We need the fixed foot of a packing robot, between its steel pedestal and its waist reducer; 40 a year, in a damp hall.

Datum: centre of the pedestal's top, z up. The pedestal is 880 mm square. Four round seats, 146 mm across at (±362, ±362), are milled 2 mm deep into its top; their floor is z 0. It offers eight M20 screws at (±400, ±330) and (±330, ±400), and 16 mm dowels, 30 high, at (395, 395) and (−395, −395).

The reducer seats at z 290. Its flange is 616 mm across, with a 520 mm spigot 80 deep and 24 M12 screws on 584.

A connector panel, 280 x 170, stands upright at x 430, centred at z 145, on four M6 at 256 x 146. What hangs behind it fills 210 x 106. Its cables drop through a 400 mm hole in the pedestal and rise again through the reducer.

The robot weighs on it with 11 kN and tilts it with 13 kN m; allow double in a stop. An earth lead needs an M6 thread.

This piece must be stiff, hollow and open underneath for the cables. I cast it in grey iron, in sand: one shell with 16 mm walls does what a dozen welded plates would. A recess in the front wall, opposite the panel, leaves 10 mm there.

The foot is a plate 880 mm square. Only four round pads touch the pedestal, so the mill faces four small areas and the base can't rock on a bowed middle. The tilt is worst over a corner, where two screws take nearly all of it: at 26 kN m they share 26/1.03 = 25 kN, about 13 kN each, which is little for M20.

The roof is 42 mm thick round the 520 mm bore, which gives the M12 threads 24 mm. Below it the room widens, so the long spigot hangs free.

One dowel enters a reamed 16.03 mm hole. The other enters a slot that points at it and takes up the scatter in their distance. The panel's window is 232 x 116 mm. Walls have 2° of draft, and machined faces 3 mm of stock. The panel's frame has no draft, for 2° would lean its face by 7 mm and the panel stands upright. Its face and both sides rise 198 mm above the foot, and would tear the mould if the pattern formed them. So the core that opens the window reaches round the frame and forms them too. In the frame's place the pattern carries a core print with draft, which draws clean; the foundry grinds off the seam that the core leaves round the frame.

CAD program (CadQuery, mm):

```python
"""Base."""

import math
import cadquery as cq

PITCH = {3: 0.5, 4: 0.7, 5: 0.8, 6: 1, 8: 1.25, 10: 1.5, 12: 1.75, 16: 2, 20: 2.5}
TAP_DRILL = {3: 2.5, 4: 3.3, 5: 4.2, 6: 5, 8: 6.8, 10: 8.5, 12: 10.2, 16: 14, 20: 17.5}
CLEARANCE = {3: 3.4, 4: 4.5, 5: 5.5, 6: 6.6, 8: 9, 10: 11, 12: 13.5, 16: 17.5, 20: 22}
HEAD = {3: 5.5, 4: 7, 5: 8.5, 6: 10, 8: 13, 10: 16, 12: 18, 16: 24, 20: 30}  # ISO 4762
DRAFT = 2  # degrees, on all castings
FIXTURE = 8  # holes that bolt a casting to the table; most are plugged afterwards
LEAD_IN = 1  # chamfer at the mouth of a casting's fitting bores
GAUGE = 4  # reamed holes on both sides of each arm joint: a bridge gauge in the pair sets the encoder's zero
BASE_HEIGHT, BASE_FOOT, BASE_FOOT_THICK, BASE_WALL = 290, 880, 40, 16
BASE_HALF, BASE_FLAT, BASE_EAVES, BASE_RING = 385, 205, 232, 640
PANEL_X = 430
PANEL_Z = 145
PANEL_WIDTH = 280
PANEL_HEIGHT = 170
GEAR_PILOT, GEAR_BOLTS = 520, (584, 24, 12)


def tapped(d, depth):
    """Sizes of a blind thread, with the tap drill's run-out, for cboreHole."""
    return TAP_DRILL[d], d, depth, depth + 3 * PITCH[d]


def lean(height):
    return height * math.tan(math.radians(DRAFT))


def outline(corners, radius):
    """A sketch through corners (x, y), all rounded."""
    return cq.Sketch().polygon([*corners, corners[0]]).vertices().fillet(radius)


def octagon(half, flat):
    return [(half, -flat), (half, flat), (flat, half), (-flat, half), (-half, flat), (-half, -flat), (-flat, -half), (flat, -half)]


def oblong(x0, x1, y0, y1):
    return [(x0, y0), (x1, y0), (x1, y1), (x0, y1)]


FOOT_SPOTS = [(a * x, b * y) for x, y in ((400, 330), (330, 400)) for a in (-1, 1) for b in (-1, 1)]
BASE_EARTH = (413, 180)  # takes the cabinet's earth lead
PAD_SPACING, PAD, PAD_HEIGHT = 724, 140, 4
BASE_DOWELS = [(-395, -395), (395, 395)]
BASE_SLIP, BASE_SLOT = 16.03, (16.05, 32, 3)  # the base slides onto them by a reamed hole and a slot that points at it
BASE_BOLTS = [(a * x, b * y) for x, y in ((415, 230), (230, 415)) for a in (-1, 1) for b in (-1, 1)]

TOP = cq.Workplane("XY", origin=(0, 0, BASE_HEIGHT))
FOOT = cq.Workplane("XY", origin=(0, 0, BASE_FOOT_THICK))
PANEL = cq.Workplane("YZ", origin=(PANEL_X, 0, PANEL_Z))


def base_shell(wall=0):
    half, flat = BASE_HALF - wall, BASE_FLAT - wall * 0.4
    rows = ((PAD_HEIGHT, half + 2, flat + 1), (BASE_EAVES - wall * 0.6, half - 6, flat - 2), (BASE_HEIGHT - 18 - wall * 1.5, half - 62, flat - 68))
    sections = [outline(octagon(h, f), 24 - wall / 2).moved(cq.Location((0, 0, z))) for z, h, f in rows]
    return cq.Workplane("XY").placeSketch(*sections).loft(ruled=True)


def base_skin():
    side = BASE_FOOT / 2
    foot = (
        cq.Workplane("XY", origin=(0, 0, PAD_HEIGHT))
        .placeSketch(outline(oblong(-side, side, -side, side), 30))
        .extrude(BASE_FOOT_THICK - PAD_HEIGHT, taper=DRAFT)
        .faces(">Z")
        .edges()
        .fillet(4)
    )

    pad = cq.Solid.makeCone(PAD / 2 - lean(10), PAD / 2, 10)
    pads = cq.Workplane("XY").rarray(PAD_SPACING, PAD_SPACING, 2, 2).eachpoint(lambda loc: pad.moved(loc))

    ring = cq.Workplane("XY", origin=(0, 0, 200)).circle(BASE_RING / 2).extrude(BASE_HEIGHT - 200, taper=DRAFT)

    # the panel's frame: upright, so the window's core reaches round it and forms its face and sides
    frame = PANEL.placeSketch(
        outline(oblong(-PANEL_WIDTH / 2 - 8, PANEL_WIDTH / 2 + 8, 20 - PANEL_Z, PANEL_HEIGHT / 2 + 8), 12)
    ).extrude(-150)

    # the recess in the front wall
    depth = BASE_HEIGHT - 196
    s = lean(depth)
    recess = (
        cq.Workplane("XY", origin=(0, 0, 196))
        .placeSketch(
            outline(oblong(-BASE_HALF - 20 + s, 14 - BASE_HALF - s, -115 + s, 115 - s), 8 - s),
            outline(oblong(-BASE_HALF - 20, 14 - BASE_HALF, -115, 115), 8).moved(cq.Location((0, 0, depth))),
        )
        .loft(ruled=True)
    )

    skin = foot.union(pads).union(base_shell()).union(ring).union(frame).cut(recess)

    # the pilasters of the front corners
    pilaster = (
        cq.Workplane("XY", origin=(0, 0, 30))
        .placeSketch(outline(oblong(400, 426, -45, 45), 4))
        .extrude(215 - 30, taper=DRAFT)
    )
    for a in (135, 225):
        skin = skin.union(pilaster.rotate((0, 0, 0), (0, 0, 1), a))
    return skin


window = PANEL.placeSketch(outline(oblong(-116, 116, -58, 58), 12)).extrude(-110)
part = base_skin().cut(base_shell(BASE_WALL)).cut(window)

# the waist gear's seat
part = (
    part.copyWorkplane(TOP)
    .pushPoints([(0, 0)])
    .cskHole(GEAR_PILOT, GEAR_PILOT + 2 * LEAD_IN, 90, 46)
    .polarArray(GEAR_BOLTS[0] / 2, 180 / GEAR_BOLTS[1], 360, GEAR_BOLTS[1])
    .cboreHole(*tapped(GEAR_BOLTS[2], 24))
)

# the foot
part = (
    part.copyWorkplane(FOOT)
    .pushPoints(BASE_BOLTS)
    .hole(FIXTURE, BASE_FOOT_THICK)
    .pushPoints(BASE_DOWELS[1:])
    .hole(BASE_SLIP, BASE_FOOT_THICK)
    .pushPoints(FOOT_SPOTS)
    .cboreHole(CLEARANCE[20], HEAD[20] + 2, 2, BASE_FOOT_THICK)
    .pushPoints([BASE_EARTH])
    .cboreHole(*tapped(6, 14))
)

width, depth, travel = BASE_SLOT
slot = cq.Workplane("XY").pushPoints(BASE_DOWELS[:1]).slot2D(travel + width, width, 45).extrude(depth)
part = part.cut(slot)

# the gauge hole
part = (
    part.copyWorkplane(cq.Workplane("YZ", origin=(BASE_RING / 2 - 1, 0, 0)))
    .pushPoints([(0, BASE_HEIGHT - 8)])
    .hole(GAUGE, 11)
)

# the panel's screws
part = (
    part.copyWorkplane(PANEL)
    .rarray(PANEL_WIDTH - 24, PANEL_HEIGHT - 24, 2, 2)
    .cboreHole(*tapped(6, 14))
)

result = part
```
